We need the dirt bin of a suction sweeper, 300 a year. It is lifted straight up through the deck. Coordinates: x ahead of the drive axle, y left, z above the floor.

- It stands on two pads, 70 x 60 mm, at x 180, y 105 each side, top at z 486. A foam ring seals under its floor at x 199, y 0.
- A 56 mm riser pipe enters there, with its mouth at z 850. At least 15 litres must fit below that.
- The deck opening at z 905 runs from x 85 to 302. It is 228 mm to the right of centre at the back and 137 mm to each side in front. Its left rear corner is cut off, from x 85, y 102, rising 80 in 100, for a duct.
- A 6 mm rim goes on top, its face at z 942.
- Two 20 mm lifting bars cross at y 74 each side, z 912. An air deflector hangs on the back wall by two M5 screws at y 22 each side, z 876.

It may hold 30 kg of wet sand, and suction pulls its walls inward.

A deep one-piece tub at this volume suits rotational moulding in HDPE, which is tough and shrugs off wet sand. The walls are 4 mm.

The plan follows the deck opening, with its left rear corner cut off and upright corners of 32 mm radius. Front and sides widen slightly upward, so the tub leaves its mould. About 0.055 m² over 360 mm gives some 20 litres below the riser's mouth.

Suction would draw in the broad flat back, so two half-round flutes of about 20 mm radius stiffen it.

Moulded height varies with shrinkage. The tub is therefore moulded closed, to z 954, then routed off at z 936, measured from its foot. The rim then lands at z 942.

The floor has a 56.2 mm hole for the riser. Holes of 20.2 mm through front and back take the lifting bars, so both walls share the load. Two 5.5 mm holes take the deflector's screws.

The part in CadQuery (millimetres):

```python
"""Bin."""

import math
import cadquery as cq

SIDES = (-1, 1)
CLEAR = {3: 3.4, 4: 4.5, 5: 5.5, 6: 6.6, 8: 9}  # clearance holes


def outline(sketch, points):
    """Draw the closed outline through corners (u, v) or (u, v, radius) on a workplane."""
    corners, count = [cq.Vector(p[0], p[1]) for p in points], len(points)
    for k, corner in enumerate(corners):
        draw = sketch.lineTo if k else sketch.moveTo
        if len(points[k]) < 3:
            sketch = draw(corner.x, corner.y)
            continue
        radius = points[k][2]
        back, on = (corners[k - 1] - corner).normalized(), (corners[(k + 1) % count] - corner).normalized()
        half = back.getAngle(on) / 2
        run = radius / math.tan(half)
        start, end = corner + back * run, corner + on * run
        middle = corner + (back + on).normalized() * (radius / math.sin(half) - radius)
        sketch = draw(start.x, start.y).threePointArc((middle.x, middle.y), (end.x, end.y))
    return sketch.close()


def moved_in(points, inset):
    """The corners of a clockwise outline with every edge moved inward."""
    corners, out = [cq.Vector(p[0], p[1]) for p in points], []
    for k, (corner, p) in enumerate(zip(corners, points)):
        sides = (corner - corners[k - 1], corners[(k + 1) % len(corners)] - corner)
        a, b = (cq.Vector(d.y, -d.x).normalized() for d in sides)
        shifted = corner + (a + b) * (inset / (1 + a.dot(b)))
        out.append((shifted.x, shifted.y, p[2] - inset))
    return out


HOSE_X = 199
BIN_X, BIN_Z, BIN_WALL = 89, (486, 942), 4
BIN_RIM_T, BIN_MOULD_TOP = 6, 954  # moulded too tall, and routed to within 0.5 of its height under a welded rim
BIN_PLANS = ((212, 291, 127, 94), (222, 298, 134, 100))  # rear y, front x, front y, y where the back turns off: at the foot and at the top
BIN_R = 32
BIN_EDGE = 12
BIN_CORNER = (100, 80)
HANDLE_Y = 74


def bin_plan(inset, row=1):
    rear_y, front_x, front_y, turn_y = BIN_PLANS[row]
    run = (rear_y - turn_y) / (BIN_CORNER[1] / BIN_CORNER[0] + (rear_y - front_y) / (front_x - BIN_X))
    corners = [(BIN_X, turn_y), (BIN_X + run, turn_y + run * BIN_CORNER[1] / BIN_CORNER[0]), (front_x, front_y), (front_x, -front_y), (BIN_X, -rear_y)]
    return moved_in([(*p, BIN_R) for p in corners], inset)


RISER_D = 56
DEFLECTOR_SCREWS = [(s * 22, 876) for s in SIDES]
HANDLE_D = 20
HANDLE_Z = 912
HANDLES = [(s * HANDLE_Y, HANDLE_Z) for s in SIDES]
FLUTE_Y, FLUTE_R, FLUTE_TOP = (-100, 0), (22, 18), 820  # two flutes stiffen the bin's back against the suction


def bin_body(wall):
    foot = outline(cq.Workplane(origin=(0, 0, BIN_Z[0] + wall)), bin_plan(wall, 0))
    top = foot.copyWorkplane(cq.Workplane(origin=(0, 0, BIN_MOULD_TOP - wall)))
    body = outline(top, bin_plan(wall)).loft(ruled=True)
    body = body.edges("<Z or >Z").fillet(BIN_EDGE - wall)

    low, high = (r + wall for r in FLUTE_R)
    flute = [(0, BIN_Z[0] - 1), (-low, BIN_Z[0] - 1), (-high, FLUTE_TOP + high, high - 1), (0, FLUTE_TOP + high)]
    for y in FLUTE_Y:
        body = body.cut(outline(cq.Workplane("XZ", origin=(BIN_X - 4, y, 0)), flute).revolve(360, (0, 0), (0, 1)))

    # the rims where the flutes meet the back and the foot
    first, second = (
        cq.selectors.BoxSelector((BIN_X - 1, y - low, BIN_Z[0] - 1), (BIN_X + 30, y + low, BIN_Z[1] - 20))
        for y in FLUTE_Y
    )
    return body.edges(first + second).filter(lambda edge: edge.geomType() != "CIRCLE").fillet(7 - wall)


tub = bin_body(0).cut(bin_body(BIN_WALL))
tub = tub.cut(cq.Workplane(origin=(0, 0, BIN_Z[1] - BIN_RIM_T)).box(1000, 1000, 100, centered=(True, True, False)))
tub = tub.cut(
    cq.Workplane("YZ", origin=(BIN_X, 0, 0)).pushPoints(DEFLECTOR_SCREWS).circle(CLEAR[5] / 2).extrude(10, both=True)
)
tub = tub.cut(cq.Workplane("YZ").pushPoints(HANDLES).circle((HANDLE_D + 0.2) / 2).extrude(1000))
tub = tub.cut(cq.Workplane(origin=(HOSE_X, 0, BIN_Z[0])).circle((RISER_D + 0.2) / 2).extrude(10, both=True))

result = tub
```
